A welding manipulator's saddle climbs a steel box column on rollers. One rail stands along each side of the column and guides it.

- The column's side wall is 10 mm thick and 5,019 mm long; the rail runs its full length.
- An edge roller, 100 mm in diameter and 45 mm wide, presses on the rail's outer edge with up to 36 kN, toward the wall.
- Two side rollers, 80 mm in diameter and 45 mm wide, run on the two faces. They stand 2 mm beyond the outer edge, and their shafts' ends reach 47 mm in from it; neither may touch the wall.
- The side rollers' spacing will follow the rail's thickness.
- Movement is slow, about 1 m/min, in flux dust.
- Both rails of a column must be straight and in line.
- 80 a year.

The edge roller decides the material. On a 30 mm thick edge, 36 kN from a 50 mm radius gives 0.418 × √(36,000 × 210,000 / (30 × 50)) = about 940 MPa. S355 of this thickness starts to yield under the surface near 1.8 × 345 = 620 MPa. Heat-treated 42CrMo4, with about 650 MPa yield, stands about 1,170 MPa.

The width is 50 mm: the side rollers cover 43 mm of it, which leaves 7 mm for the weld, and their shafts' ends clear the wall by 3 mm.

A plain rectangle is enough, so the rail is sawn from flat bar to 5,019 mm. The model shows its ground size, 50 × 30 mm; the bar is first milled to 52 × 34 mm, which leaves 2 mm to grind off the edge and off each face. It is welded on with preheat, because this steel hardens and cracks beside a cold weld. Welding also bends it, so the edge and both faces are ground afterwards on the stress relieved column, in line with the other rail. The ground faces stay bare and oiled.

The model, in build123d:

```python
"""Column rail. Its edge and both faces are ground on the welded, stress relieved and straightened tube, in line with the other rail."""

from build123d import *

BASE_H = 260
SEAT_T = 23
RING_H = 75
RING_Z = BASE_H + SEAT_T
FLANGE_T = 23
FLANGE_Z = RING_Z + RING_H
COLUMN_Z = FLANGE_Z + FLANGE_T
TOP_Z = 5400
COLUMN_L = TOP_Z - COLUMN_Z
RAIL_W = 50
RAIL_T = 30
length = COLUMN_L

with BuildPart() as rail:
    Box(RAIL_W, RAIL_T, length)

result = rail.part
```
